Inside a carrier's aluminium hull, a worm reducer swings a pair of wheel arms through a chain. This part carries the reducer. Origin: the arms' 30 mm cross shaft, which passes through; x toward the hull's near end, z up.

- Hull: floor at z = -102.3, bulkhead at x = -287.3, end wall at x = 124.3 with a 45 mm sloped foot.
- Reducer axis at (-203.6, 7); four M8 screws on a 95 mm circle, at 45°. A 4.76 mm shim between reducer and plate takes the reducer's 80 mm spigot. It must shift 2.5 mm either way along x to tension the chain.
- The reducer is lowered in with its 32 mm shaft collar already fitted.
- A stop cam on an M8 screw at (-128, 7) holds the setting.
- Two M12 x 1 switches, 48 mm from the origin, at 3° and 177°.
- Peak chain pull 7.14 kN along x, 34 mm from the plate's face under the shim.
- Chain pins end 16 mm from that face; screw heads must clear them.
- 80 a year.

The pull acts beside the plate, so it bends it as well as dragging it along. About the plate's middle that is 7.14 kN x 30 mm = 215 Nm. The screws hold the reducer at its own face, beyond the shim: 7.14 kN x 38.8 mm = 277 Nm, or 2.1 kN on each of the four, whose rows lie 67 mm apart.

I use 7.94 mm 5052-H32, laser-cut and welded to floor, bulkhead and end wall, so that three edges share the moment. With washer and button head, 6 mm together, it fills 13.9 of the 16 mm and clears the chain by 2.

A 40 mm throat, open at the top, lets the reducer come down with its collar in place. The collar keeps 1.5 mm of room at either end of the adjustment. The screw holes are slots, 9 mm wide with 5 mm of travel.

The cross shaft gets a 36 mm hole. A 190 x 45 mm window low down saves mass. The switches screw straight into tapped holes.

The part in CadQuery (millimetres):

```python
"""Drive web. Here y points up (the brief's z); z = 0 is the face under the reducer's shim, and the plate's thickness runs along +z toward the chain."""

import math
import cadquery as cq

SHEET, SHEET_R = 2.66, 3  # thickness and inside bend radius
CLEAR = {4: 4.5, 5: 5.5, 6: 6.6, 8: 9, 10: 11, 12: 13.5}  # clearance holes
HULL_L = 1050
HULL_Z = 100
NOSE = 45
FLOOR_Z = HULL_Z + SHEET
PIVOT_Y, PIVOT_Z = 398, 205
NEEDLE = (30, 37, 20)
ARM_SWING = 150
SHAFT_D = NEEDLE[0]
REDUCER_PCD = 95
SWING_AT = (-203.6, 7)
WEB_T, WEB_SLOT, WEB_THROAT = 7.94, 5, 40
SHIM_NOSE = 60
CAM = 30
CAM_OFFSET = (2.5, 105)
DOG_R, DOG_ANGLE = 48, 90 + ARM_SWING / 2
LIMIT_LEAD = 12  # degrees from each end of the swing to its limit switch, which the dog's leading edge trips just past that end
BAY_Y = 108


def polar(radius, angle):
    return radius * math.cos(math.radians(angle)), radius * math.sin(math.radians(angle))


def circle_of(radius, count, start=0):
    return [polar(radius, start + 360 * k / count) for k in range(count)]


def outline(corners):
    """A sketch through corners (u, v) or (u, v, fillet radius)."""
    points = [c[:2] for c in corners]
    sketch = cq.Sketch().polygon(points + points[:1])
    for u, v, *radius in corners:
        if radius:
            sketch.reset().vertices(cq.selectors.NearestToPointSelector((u, v, 0))).fillet(radius[0])
    return sketch.reset()


LIMITS = [polar(DOG_R, a) for a in (DOG_ANGLE + LIMIT_LEAD, DOG_ANGLE - ARM_SWING - LIMIT_LEAD)]
CAM_AT = (SWING_AT[0] + SHIM_NOSE + CAM / 2 - polar(*CAM_OFFSET)[0], SWING_AT[1])
REDUCER_SCREWS = circle_of(REDUCER_PCD / 2, 4, 45)

(u, v), back, floor, low = SWING_AT, BAY_Y + SHEET - PIVOT_Y, FLOOR_Z - PIVOT_Z, 30
top, throat, wall, nose = v + 55, WEB_THROAT / 2, HULL_L / 2 - SHEET - PIVOT_Y, NOSE - SHEET * (2 - math.sqrt(2))

profile = outline([(back, floor), (wall - nose, floor, SHEET_R), (wall, floor + nose, SHEET_R), (wall, low), (u + 100, low, 20), (u + 60, top, 10), (u + throat, top, 3),
                   (u + throat, v - throat, throat - 1), (u - throat, v - throat, throat - 1), (u - throat, top, 3), (back, top)])
window = cq.Workplane("XY").center(-20, -60).rect(190, 45).extrude(WEB_T).edges("|Z").fillet(20)

result = (
    cq.Workplane("XY")
    .placeSketch(profile)
    .extrude(WEB_T)
    .cut(window)
    .pushPoints([(0, 0)])
    .circle(SHAFT_D / 2 + 3)
    .cutBlind(WEB_T)
    .pushPoints([(u + x, v + y) for x, y in REDUCER_SCREWS])
    .slot2D(WEB_SLOT + CLEAR[8], CLEAR[8])
    .cutBlind(WEB_T)
    .pushPoints([CAM_AT])
    .circle(CLEAR[8] / 2)
    .cutBlind(WEB_T)
    .pushPoints(LIMITS)
    .circle(12 / 2)  # M12 x 1
    .cutBlind(WEB_T)
)
```
